The deck carries the tape track and drives of a bench taping machine. In millimetres, x runs left from its right end, y rearward from its centreline.
- Cross plates below: M5 at x 5, 405, 645, y ±80.
- Rear rail's posts: M4, pilots 10 × 2, at x 190, 315, 424, y 20.
- Three guide rods hang below at x 28, 349, 452; holders at y −94.4 and 13.6, M4 at ±6. Their tongues, 9 × 20, sweep y −82.4 to 1.6.
- Sealing cylinders and the front one's leads sweep x 475 to 550, y −87 to 31.
- Width-screw blocks: M4 at x 60 and 590, ±10, y −87 and 20; at x 590 also y 37, for the lock.
- Feed motor: M4 at x 581 and 615, y 46, sliding 8.
- Feed sprocket reaches in from the left end to x 635 at y 8. Feed belt passes down at y 56.5; fingers lay it on at x 572 to 638, y 52 to 74.
- Rear cylinder's leads pass, and fingers reach the air tubes, at x 522 to 566, y 10 to 72.
- Width crank's block below: M4 at x 121, y −70.5 and x 139, y −88.5, sliding 4. Width belt's idler: M4 at x 94.5 and 105.5, y −76.5.
- Hoods over belt and sprocket: M4 at x 577 and 634, y 80, and at x 621 and 634, y −27.
- Hole counter: M4 emitter at x 424, y 8; leads through a hole of 8 at x 417.5, y 56.4.
- Earth lugs below: M4 at x 460, y 90 and x 447, y 72.
- Edges: work-plate supports, M4 at x 83, 193, 303; control box behind, M5 at x 485, 600.
- Forearms press with 50 N.
- 4 kg at most; 120 a year.

The rear rail, guide rods, width screws and feed motor must keep their places to each other, so they all bolt to one plate. It is 6061-T6, 650 × 200 × 10, milled on a vacuum table and anodised. The coat insulates, so the seats of both earth lugs on the underside are masked from it. With its windows cut it weighs about 3 kg; steel would weigh about 9 and break the limit.

The thickness of 10 leaves 2.5 on either side of the M5 threads in the rear edge. Forearms pressing midway between two cross plates bend it by 50 × 400³ / (48 × 69,000 × 16,700) = 0.06 mm.

The slots for the tongues are 11 × 91, which leaves 1 beside them and at least 3 at the ends of travel. One window of 82.5 × 121.4 clears both cylinders. Sockets of 10, sunk 2.3, locate the rear rail's posts. The motor's screws sit in slots with 8 of travel, so the belt is tensioned from above. Smaller openings lie at the left end.

CAD program (CadQuery, mm):

```python
"""Deck. The origin lies at the right end, on the centreline and the underside. Here x runs right, so the brief's x are negative."""

import cadquery as cq

SIDES = (1, -1)
SHEET = 1.5
CLEAR = {3: 3.4, 4: 4.5, 5: 5.5, 6: 6.6}  # ISO 273 clearance holes
COUNTERBORE = {3: 6, 4: 7.5, 5: 9, 6: 11}
SINK = {3: 3.5, 4: 4.5, 5: 5.5, 6: 6.5}  # depth of a counterbore that hides its head
BASE_L = 650
DECK_W, DECK_T = 200, 10
COVER_GAP = 0.5
COVER_SEAM_X = -405
CROSS_T = 10
CROSS_X = (-CROSS_T / 2, COVER_SEAM_X, -BASE_L + CROSS_T / 2)
CROSS_SCREW_Y = (-80, 80)
EARTH_AT = (-460, 90)
BOX_X = -734
BOX_W = 257
BOX_RIGHT = BOX_X + BOX_W
BOX_DECK_SCREW_X = (-600, BOX_RIGHT - 8)  # close to the right wall, which takes a push on the box
TAPES = (8, 12, 16, 24, 32, 44, 56, 72)
TAPE_W = 56
TAPE_PLAY = 0.4
HOLE_EDGE = 1.75
REAR_Y = 10
FRONT_Y = REAR_Y - TAPE_W - TAPE_PLAY
HOLE_Y = REAR_Y - TAPE_PLAY / 2 - HOLE_EDGE
WIDTH_RANGE = (TAPE_W - max(TAPES), TAPE_W - min(TAPES))
RAIL = 20
REAR_MID, FRONT_MID = REAR_Y + RAIL / 2, FRONT_Y - RAIL / 2
POST_X = (-190, -315, -424)
POST_PILOT = (10, 2)
SUPPORT_X = -193
SUPPORT_SCREWS = (-110, 0, 110)
SCREW_X = (-60, -590)
BLOCK_HOLES = 20
FRONT_BLOCK_Y = -83
FRONT_BLOCK_T = 8
LOCK_Y = 37
PULLEY_L = 16
BELT_MID = 4.5
IDLER_X = -100
IDLER_SCREWS = [(side * 5.5, 13) for side in SIDES]
CRANK_AT = (-130, COVER_GAP - DECK_W / 2)
CRANK_TAKE_UP = 4
CRANK_SCREWS = [(-9, -11), (9, -29)]
GUIDE_X, SLOT_W = (-28, -349, -452), 11
HOLDER_T = 10
HOLDER_HOLES = 12
BALL_BUSH, WIPER_T = (19, 29), 2.5  # LM10UU
CARRIAGE_L = BALL_BUSH[1] + 2 * WIPER_T
PAN_BOND_AT = (-447, 72)  # an earth wire joins deck and floor pan here
BOND_DEEP = 7.5
HOLDER_Y = [FRONT_MID + move + side * (CARRIAGE_L + HOLDER_T) / 2 for move, side in zip(WIDTH_RANGE, (-1, 1))]
SEAL_X = -509
YOKE = (68, 12, 8)
RAIL_CLAMP_X = SEAL_X - 45.5
TUBE_WINDOW_X, TUBE_WINDOW_Y = (-566, -522), 72  # in the deck, to reach the air tubes
COUNTER_X = -424
COUNTER_FOOT = (23, 9)
FEED_HOUSING_Y = 44
FEED_BELT_Y = FEED_HOUSING_Y + 1 + PULLEY_L - BELT_MID
SPROCKET_SLOT, BELT_SLOT = (19, 7), (30, 12)  # in the deck's left end
BELT_WINDOW = ((-638, -572), (52, 74))  # in the deck, under the belt hood: fingers lay the belt round the motor's pulley through it
MOTOR_AT, MOTOR_Y, MOTOR_PLATE, MOTOR_PLATE_HOLES, BELT_TAKE_UP = (-598, 66), 42, (64, 8), 34, 8
GUARD_Y = (-12, 66)
HOOD_END = {1: -570, -1: -614}
HOOD_WALL = {1: GUARD_Y[1] + 1, -1: GUARD_Y[0] - 2}
HOOD_SCREWS = [(x, HOOD_WALL[side] + side * 13) for side in SIDES for x in (-634, HOOD_END[side] - 7)]
CLIP_REACH = 6.5
CLIP_WALL = 0.9
CLIP_BORE = 5
SENSOR_LEAD_HOLE = 8


def about(size, middle=0):
    return middle - size / 2, middle + size / 2


def rounded(x, y, radius):
    """A deck-thick block with rounded corners, to cut a window."""
    return (
        cq.Workplane("XY")
        .center(sum(x) / 2, sum(y) / 2)
        .rect(x[1] - x[0], y[1] - y[0])
        .extrude(DECK_T)
        .edges("|Z")
        .fillet(radius)
    )


def top(body):
    """The workplane on the deck's top, with its origin above the frame's."""
    return body.faces(">Z").workplane(origin=(0, 0, 0))


RAIL_BOLT_X = [*POST_X, *(x for screw in SCREW_X for x in about(BLOCK_HOLES, screw))]
HOLDER_SCREWS = [(x, y) for guide in GUIDE_X for x in about(HOLDER_HOLES, guide) for y in HOLDER_Y]
MOTOR_PLATE_SCREWS = [(x, MOTOR_Y + MOTOR_PLATE[1] / 2) for x in about(MOTOR_PLATE_HOLES, MOTOR_AT[0])]
CRANK_DECK_SCREWS = [(CRANK_AT[0] + x, CRANK_AT[1] - z) for x, z in CRANK_SCREWS]
LOW_BLOCK_SCREWS = [(x, y) for screw, y in [*((s, FRONT_BLOCK_Y - FRONT_BLOCK_T / 2) for s in SCREW_X), (SCREW_X[1], LOCK_Y)] for x in about(BLOCK_HOLES, screw)]
IDLER_AT = (IDLER_X, FRONT_BLOCK_Y - FRONT_BLOCK_T + SHEET)
PILOT_SEAT = POST_PILOT[1] + 0.3
SENSOR_LEAD_AT = (COUNTER_X + CLIP_REACH, REAR_Y + RAIL + COUNTER_FOOT[0] + CLIP_WALL + CLIP_BORE / 2)  # under the counter block's clip

travel = (FRONT_Y - RAIL + WIDTH_RANGE[0] - 4, FRONT_Y + WIDTH_RANGE[1] + 3)
deck = cq.Workplane("XY").box(BASE_L, DECK_W, DECK_T, centered=(False, True, False)).translate((-BASE_L, 0, 0))
for x in GUIDE_X:
    deck = deck.cut(rounded(about(SLOT_W, x), travel, 3))
deck = deck.cut(rounded((RAIL_CLAMP_X - 1, SEAL_X + YOKE[0] / 2 + 2), (travel[0] - 3, REAR_Y + RAIL + 2), 4))  # cylinders and leads
deck = deck.cut(rounded(TUBE_WINDOW_X, (REAR_Y, TUBE_WINDOW_Y), 4))
deck = deck.cut(rounded(*BELT_WINDOW, 4))
deck = top(deck).pushPoints([SENSOR_LEAD_AT]).hole(SENSOR_LEAD_HOLE)
for (length, width), y in ((SPROCKET_SLOT, HOLE_Y), (BELT_SLOT, FEED_BELT_Y)):
    deck = deck.cut(rounded(about(2 * length, -BASE_L), about(width, y), 3))
deck = top(deck).pushPoints([(x, REAR_MID) for x in POST_X]).hole(POST_PILOT[0], PILOT_SEAT)
deck = top(deck).pushPoints([(IDLER_AT[0] + x, IDLER_AT[1] + y) for x, y in IDLER_SCREWS]).hole(4)
deck = top(deck).pushPoints([(x, y) for x in CROSS_X for y in CROSS_SCREW_Y]).cboreHole(CLEAR[5], COUNTERBORE[5], SINK[5])
# at the ends the heads' pockets run out
deck = top(deck).pushPoints([(x, y) for x in (0, -BASE_L) for y in CROSS_SCREW_Y]).rect(CROSS_T, COUNTERBORE[5]).cutBlind(-SINK[5])
deck = top(deck).pushPoints(HOLDER_SCREWS).cboreHole(CLEAR[4], COUNTERBORE[4], SINK[4])
for take_up, points in ((BELT_TAKE_UP, MOTOR_PLATE_SCREWS), (CRANK_TAKE_UP, CRANK_DECK_SCREWS)):  # motor and crank slide to tension their belts
    deck = top(deck).pushPoints(points).slot2D(take_up + CLEAR[4], CLEAR[4]).cutThruAll()
    deck = top(deck).pushPoints(points).slot2D(take_up + COUNTERBORE[4], COUNTERBORE[4]).cutBlind(-SINK[4])
deck = (
    top(deck)
    .pushPoints([*((x, REAR_MID) for x in RAIL_BOLT_X), *LOW_BLOCK_SCREWS, *HOOD_SCREWS, EARTH_AT, (COUNTER_X, HOLE_Y)])
    .hole(4)
)
for side in SIDES:
    deck = deck.cut(
        cq.Workplane("XZ", origin=(SUPPORT_X, side * DECK_W / 2, DECK_T / 2))
        .pushPoints([(x, 0) for x in SUPPORT_SCREWS])
        .circle(4 / 2)
        .extrude(side * 14)
    )
deck = deck.cut(
    cq.Workplane("XZ", origin=(0, DECK_W / 2, DECK_T / 2))
    .pushPoints([(x, 0) for x in BOX_DECK_SCREW_X])
    .circle(5 / 2)
    .extrude(13)
)
deck = deck.cut(cq.Workplane("XY").moveTo(*PAN_BOND_AT).circle(4 / 2).extrude(BOND_DEEP))

result = deck
```
